Granules leave a mixer through an upright chute. Its open top is shut by a hinged cover, which is opened to clean the plug inside. The joint between rim and cover needs a seal.

- The rim is a rectangle of 3 mm sheet, 186 x 326 mm outside, with outer corners of radius 19 mm. Its top edge is the datum.
- With its latch closed, the flat cover's underside lies 6 mm above this edge. The cover reaches at least 8 mm past the rim on every side. It is 3 mm stainless sheet, 210 x 342 mm, with its hinge in the middle of one short side and its only latch in the middle of the other.
- The seal must stay on the rim when the cover opens, and come off by hand for washing.
- It touches the product, and is washed at 80 °C.
- There is no pressure beyond splashing water and dust.
- 12 machines a year, one seal each; any tool for it must be simple.

The seal sits on a bare sheet edge and has to come off without tools, so I make it a channel that grips the rim. Its slot is 2.2 mm wide for the 3 mm sheet, so each lip is pushed aside by 0.4 mm and holds on. The lips are 3.4 mm thick and reach 16 mm down.

Over the rim stands a solid pad, 9 mm wide and 6 mm high, so that the cover rests on it without squeezing it. A 7 mm pad, squeezed by 1 mm, about a seventh, would be enough against splashes and dust if the cover stayed flat. It would not: with a modulus of about 2 N/mm² and 5 mm of flat top, such a pad pushes back with 1.4 N per mm of rim, and under that the 3 mm cover would bow by over 4 mm between hinge and latch. So the pad would be squeezed only near these two, and leak along the middle of the long sides. The sealing therefore falls to a lip all round, 1.5 mm thick and 8 mm long, that springs from the pad's inner face and leans inward at 45° and up to 9 mm above the rim. The cover bends this lip down by 3 mm against only about 0.02 N per mm of rim; under that it bows by less than 0.1 mm, which the lip follows.  The seal stands out only 3.4 mm round the chute, so the cover hides it.

Silicone bears product contact and 80 °C washing, and stays soft. A round seal could be turned from a cast tube, but a rectangular one cannot. So it is pressed in one piece, without joints at the corners, in a plain frame mould whose lower half forms the channel and the underside of the lip; both halves draw off straight.

The part in CadQuery (millimetres):

```python
"""Chute gasket."""

import cadquery as cq

CHUTE_L = 186
CHUTE_W = 326
CHUTE_T = 3
CHUTE_BEND = 16
GASKET_H, GASKET_OVER, GASKET_SIDE, GASKET_GRIP = 22, 6, 3, 0.4
LIP_T, LIP_L, LIP_PRESS = 1.5, 8, 3  # thick, long, bent down by the cover


def rounded(w, h, r, top, depth):
    """A block with round corners, reaching down from top."""
    return (
        cq.Workplane("XY", origin=(0, 0, top - depth))
        .box(w, h, depth, centered=(True, True, False))
        .edges("|Z")
        .fillet(r)
    )


def ring(w, h, r, top, depth, wall):
    """A hollow section with round corners."""
    return rounded(w, h, r, top, depth).cut(
        rounded(w - 2 * wall, h - 2 * wall, r - wall, top, depth)
    )


def bevelled(w, h, r, top, depth, bevel):
    """A block with round corners, its top edges cut back at 45 degrees."""
    return rounded(w, h, r, top, depth).faces(">Z").edges().chamfer(bevel)


side, r = GASKET_SIDE, CHUTE_BEND + CHUTE_T

# a channel that grips the rim, which lies at z = 0
gasket = (
    ring(
        CHUTE_L + 2 * side,
        CHUTE_W + 2 * side,
        r + side,
        GASKET_OVER,
        GASKET_H,
        CHUTE_T + 2 * side,
    )
    .faces(">Z")
    .edges()
    .fillet(2)
)
groove = ring(
    CHUTE_L - 2 * GASKET_GRIP,
    CHUTE_W - 2 * GASKET_GRIP,
    r - GASKET_GRIP,
    0,
    GASKET_H,
    CHUTE_T - 2 * GASKET_GRIP,
)

# the lip leans inward from the pad's inner face, and is rooted 1 mm inside it
root = 1
inset = CHUTE_T + side - root
blank = (
    CHUTE_L - 2 * inset,
    CHUTE_W - 2 * inset,
    r - inset,
    GASKET_OVER + LIP_PRESS,
    GASKET_H,
)
bevel = LIP_L / 2**0.5 + root
lip = bevelled(*blank, bevel).cut(bevelled(*blank, bevel + LIP_T * 2**0.5))

result = gasket.union(lip).cut(groove)
```
